A seated person changes the height of a chair with a bent steel lever under the seat. They find its end by touch, without looking, and pull it up with two fingers.

Needed: a grip for that end.

- The lever is a 12 mm round rod; its end has an M12 thread 24 mm long.
- That end slopes about 10° down and outward; the fingers must not slide off it as they pull up.
- It should be pleasant to the skin, with no sharp edge at the free end, and must not rattle: the chair stands in a room for sound recordings.
- One a year.

For a single grip a mould makes no sense, so it is turned from acetal bar. That is smooth to the touch, takes a thread well and does not ring as metal would.

It is 45 mm long, enough for two fingers. It widens from 19 mm at the lever to 24 mm near the free end, so fingers that slide outward are stopped by the thicker part. A 4 mm chamfer takes the edge off the free end.

The M12 thread is 26 mm deep, 2 mm more than the lever's, so the knob screws down until the rod's whole thread is covered. At the mouth 3.5 mm of wall is left round the thread. Beyond the drilled hole about 11 mm stays solid.

CAD program (FreeCAD, mm):

```python
"""Lever knob."""

import FreeCAD as App
import Part
from FreeCAD import Vector
from math import hypot, radians, tan

LEVER_D = 12
LEVER_THREAD = 24
KNOB_L, KNOB_NECK, KNOB_D = 45, 19, 24
CORE = {3: 2.5, 4: 3.3, 5: 4.2, 6: 5, 8: 6.8, 10: 8.5, 12: 10.2}
FLIP = App.Placement(Vector(0, 0, 0), App.Rotation(Vector(1, 0, 0), 180))


def turned(points):
    """A solid of revolution about z from a half section (radius, height)."""
    corners = [Vector(x, 0, z) for x, z in points]
    face = Part.Face(Part.makePolygon(corners + corners[:1]))
    return face.revolve(Vector(0, 0, 0), Vector(0, 0, 1), 360)


def tapped(size, thread, depth):
    """A blind tapped hole along -z."""
    r = CORE[size] / 2
    return turned([(0, 1), (size / 2, 1), (size / 2, -thread), (r, -thread), (r, -depth), (0, -depth - r / tan(radians(59)))])


def broken(points, *corners, size=0.5):
    """A half section (radius, height) with a chamfer at the corners named by their number."""
    result = []
    for k, p in enumerate(points):
        if k in corners:
            for q in (points[k - 1], points[(k + 1) % len(points)]):
                share = size / hypot(q[0] - p[0], q[1] - p[1])
                result.append((p[0] + (q[0] - p[0]) * share, p[1] + (q[1] - p[1]) * share))
        else:
            result.append(p)
    return result


KNOB_SECTION = broken([(0, 0), (KNOB_NECK / 2, 0), (KNOB_D / 2, KNOB_L - 8), (KNOB_D / 2, KNOB_L), (0, KNOB_L)], 3, size=4)

knob = turned(KNOB_SECTION)
hole = tapped(LEVER_D, LEVER_THREAD + 2, LEVER_THREAD + 7)
knob = knob.cut(hole.transformed(FLIP.toMatrix()))

result = knob
Part.show(result)
```
